This part drives a rack on each axis of a spraying robot; 60 are needed a year.

Datum: the gearbox's output face, distances along the shaft.

- Shaft: 22 mm, with a collar ending at 9 mm and its end at 42 mm. It has a 6 x 6 key from 10 to 42 mm and an M8 thread in its end.
- Rack: module 2, 20°, hardened, lying from 29 to 53 mm. Its pitch line is 30 mm from the shaft's axis, adjustable by 1.5 mm each way.
- The moving profile's face is at 52 mm; nothing may touch it.
- A washer, 30 mm across and 6.5 mm thick with a flush screw, holds the part on the shaft.
- The part passes through a 70 mm opening.
- Tooth force: 1.1 kN rated, 3.4 kN peak, in both directions.
- Backlash 0.1 mm; lubricated with oil.

A pitch radius of 30 mm at module 2 means 30 teeth and 64 mm over the tips, 3 mm clear all round in the opening. The teeth are thinned by 0.1 mm for backlash.

At peak the tooth root sees 3,400 / (20 x 2 x 0.36) = 236 MPa by the Lewis formula, reversing, against a hardened rack. So I take 16MnCr5: turned, hobbed and broached soft, then case hardened, with the bore ground last.

The part runs from the collar to 50 mm, 2 mm short of the profile, so it is 41 mm long. Its teeth are the last 20 mm and lie wholly within the rack's width. The rest is a 44 mm hub.

There is no room for a washer on the end face. It goes into a recess, 32 mm wide and 7 mm deep. The recess floor is at 43 mm, 1 mm beyond the shaft's end, so the screw clamps the gear against the collar. The keyway is 2.8 mm deep and runs right through for the broach.

CAD program (CadQuery, mm):

```python
"""Pinion. Its axis is z; z = 0 lies on the shaft's collar, 9 mm from the gearbox's output face, and z points away from the gearbox."""

import math
import cadquery as cq

MODULE, TEETH, PRESSURE_ANGLE, BACKLASH = 2, 30, 20, 0.1
PITCH_R, TOOTH_PITCH = MODULE * TEETH / 2, math.pi * MODULE
PINION_L, PINION_FACE, PINION_HUB, PINION_RECESS = 41, 20, 44, 7
WASHER_D = 30
KEY_W = 6
KEY_IN_HUB = 2.8
SHAFT_D = 22

base_r, root_r, tip_r = PITCH_R * math.cos(math.radians(PRESSURE_ANGLE)), PITCH_R - 1.25 * MODULE, PITCH_R + MODULE
involute = lambda r: math.tan(math.acos(base_r / r)) - math.acos(base_r / r)
half = lambda r: (TOOTH_PITCH / 2 - BACKLASH) / (2 * PITCH_R) + involute(PITCH_R) - involute(max(r, base_r))
point = lambda r, side: (r * math.cos(half(r)), side * r * math.sin(half(r)))
flank = [base_r + (tip_r - base_r) * (k / 5) ** 1.5 for k in range(6)]

gear_plane = cq.Workplane("XY", origin=(0, 0, PINION_L - PINION_FACE))
tooth = (
    gear_plane.moveTo(*point(root_r - 1, -1))
    .lineTo(*point(base_r, -1))
    .spline([point(r, -1) for r in flank[1:]], includeCurrent=True)
    .threePointArc((tip_r, 0), point(tip_r, 1))
    .spline([point(r, 1) for r in reversed(flank[:-1])], includeCurrent=True)
    .lineTo(*point(root_r - 1, 1))
    .close()
    .extrude(PINION_FACE)
)
teeth = cq.Workplane("XY").polarArray(0, 0, 360, TEETH).eachpoint(lambda loc: tooth.val().moved(loc))

pinion = (
    cq.Workplane("XY")
    .circle(PINION_HUB / 2)
    .extrude(PINION_L)
    .union(gear_plane.circle(root_r).extrude(PINION_FACE))
    .union(teeth)
    .faces(">Z")
    .workplane(origin=(0, 0, 0))
    .cboreHole(SHAFT_D, WASHER_D + 2, PINION_RECESS)
)
pinion = pinion.faces("<Z").edges(cq.selectors.RadiusNthSelector(0)).chamfer(0.6)
keyway = cq.Workplane("XY").box(SHAFT_D / 2 + KEY_IN_HUB, KEY_W, PINION_L, centered=(False, True, False))

result = pinion.cut(keyway)
```
